Two hundred thousand of these are needed each year, twenty to a rack for 15 mL tubes. The piece spans a deck from side to side. In the upper decks it keeps tubes 16.9 mm across in their places, with its axis 9.9 mm from the nearest tube's centre line. In the base deck it ties together the wires that carry the tubes, and takes up to about 0.8 N. From the deck's centre, the frame's long sides are 3.2 mm steel wire with axes at x = ±36.65. Between them run steel wires 1.6 mm thick, at x = ±9.9 and ±15.5 or at ±2.9, ±22.5 and ±28.3. The tops of all these wires are level, and the piece must be joined to each. It meets steam at 121 °C, frost and cleaning liquids.

Since everything beneath it is level, this can be a plain straight wire: S355, straightened from coil and cut, with no bends. It is resistance-welded at every crossing and epoxy coated with the finished rack.

The tube sets the upper limit on thickness. A 1.6 mm wire leaves 9.9 - 0.8 - 8.45 = 0.65 mm beside the body, or about 0.5 mm after coating. A 3.2 mm wire would foul it. Strength is no problem: 0.8 N at mid-span gives about 36 MPa.

The length is 76.5 mm, flush with the outside of the frame. This leaves 1.6 mm beyond the centre of each end weld, so the electrode presses on solid wire and nothing projects to catch a glove. A 0.2 mm edge break takes off the cutting burr, which the coat would cover poorly.

The model, in build123d:

```python
"""Cross wire."""

from build123d import *

HEAVY = 3.2  # frames and posts
LIGHT = 1.6  # long wires and cross wires
EDGE_BREAK = 0.2  # takes the burr off the light wires' ends, for the coat and for gloves
FRAME_W = 73.3
CROSS_L = FRAME_W + HEAVY
path = Line((-CROSS_L / 2, 0), (CROSS_L / 2, 0))

with BuildPart() as wire:
    with BuildSketch(path ^ 0.5):
        Circle(LIGHT / 2)
    sweep(path=path)
    chamfer(wire.faces().filter_by(GeomType.PLANE).edges(), EDGE_BREAK)

result = wire.part
```
